- Upright at each end of a sliding tub door. It holds up the header, covers the edge of the shut panel and carries a soft stop.
- Datum: the wall's face, the tub's rim and the door's centre plane.
- Header: a channel with a mouth 46 mm wide. Inside, two ledges 27.5 mm apart and 5 mm high rest on the jamb at 1,371.5 mm, 19 mm either side of centre. They must not lift off.
- Sill track: 41.5 mm wide, running through to the wall. Its floor is up to 12.5 mm high. Its lip on the room side is 30 mm high and, with its soft strip, reaches in to 16 mm from centre.
- Shut panel: 12 mm thick, its middle plane 9.5 mm off centre, its edge 25.5 mm from the wall.
- Soft stop: 41.5 mm wide, seated 13.5 mm from the wall, on a screw at 700 mm.
- Wall screws are 4.2 mm. The header brings up to 310 N down.
- 40,000 a year, for left and right walls.

One piece should serve both walls, so the section and every cut are symmetric about the centre plane. It is an H in extruded 6063 aluminium, 45 mm wide and 30 mm deep, with 1.5 mm walls, anodised after routing. The flanges reach 4.5 mm past the shut panel's edge and leave 42 mm between them for stop and track.

At the top the router leaves a T. The header's ledges slide into 6 mm notches under its 32 mm head, so the shoulders carry them and the head stops them lifting. The notches have round ends for the cutter.

At the foot the web is cut away over the track's floor, with a slot on each side for the lip, since the lip lies left on one wall and right on the other.

Three 4.5 mm holes stand at 100, 700 and 1,300 mm. Two ribs run from web to wall beside them and back the web where the screws pull.

The model, in CadQuery:

```python
"""Wall jamb."""

import cadquery as cq

HEIGHT = 1420
WALL, EDGE_R = 1.5, 0.4  # of the aluminium sections, where no other thickness is named
HEADER_H = 76
TROUGH_Z = 29
HEADER_Z = HEIGHT - HEADER_H
JAMB_W, JAMB_D, WEB_X = 45, 30, 12
WEB_FACE = WEB_X + WALL
SHOULDER_Z = HEADER_Z + TROUGH_Z - WALL
NOTCH, NECK_W, TEE_W, TEE_H = 6, 24, 32, 8  # T tab, with round notch ends for the cutter
JAMB_H = SHOULDER_Z + NOTCH + TEE_H
STUD_Z, FIXING_PITCH, FIXING_HOLE, RIB_PITCH = 700, 600, 4.5, 7  # for #8 screws
FIXINGS = [STUD_Z - FIXING_PITCH, STUD_Z, STUD_Z + FIXING_PITCH]
TRACK_H = 30
FLOOR_Z = 12.5
TRACK_PITCH = JAMB_W - 2 * WALL - NOTCH


def jamb_section():
    on_web = (False, True, False)
    web = cq.Workplane("XY", origin=(WEB_X, 0, 0)).box(WALL, JAMB_W, JAMB_H, centered=on_web)
    flanges = (
        cq.Workplane("XY")
        .rarray(1, JAMB_W - WALL, 1, 2)
        .box(JAMB_D, WALL, JAMB_H, centered=on_web)
    )
    ribs = (  # ribs back the web where the screws pull on it
        cq.Workplane("XY")
        .rarray(1, RIB_PITCH, 1, 2)
        .box(WEB_FACE, WALL, JAMB_H, centered=on_web)
    )
    return web.union(flanges).union(ribs).edges("|Z").fillet(EDGE_R)


# T tab, and room for the track's lip on either side
tee_sides = (
    cq.Workplane("YZ", origin=(0, 0, SHOULDER_Z + (NOTCH + TEE_H) / 2))
    .rarray(TEE_W + JAMB_W, 1, 2, 1)
    .rect(JAMB_W, NOTCH + TEE_H)
    .extrude(JAMB_D)
)
notches = (
    cq.Workplane("YZ", origin=(0, 0, SHOULDER_Z + NOTCH / 2))
    .rarray(NECK_W + JAMB_W, 1, 2, 1)
    .slot2D(JAMB_W, NOTCH)
    .extrude(JAMB_D)
)
lip_slots = (
    cq.Workplane("YZ")
    .rarray(TRACK_PITCH, 1, 2, 1)
    .slot2D(2 * TRACK_H + NOTCH, NOTCH, 90)
    .extrude(JAMB_D)
)
floor = cq.Workplane("YZ").rect(TRACK_PITCH, 2 * FLOOR_Z).extrude(JAMB_D)

jamb = (
    jamb_section()
    .cut(tee_sides.union(notches))
    .cut(lip_slots.union(floor))
    .copyWorkplane(cq.Workplane("YZ", origin=(WEB_FACE, 0, 0)))
    .pushPoints([(0, z) for z in FIXINGS])
    .hole(FIXING_HOLE)
)

result = jamb
```
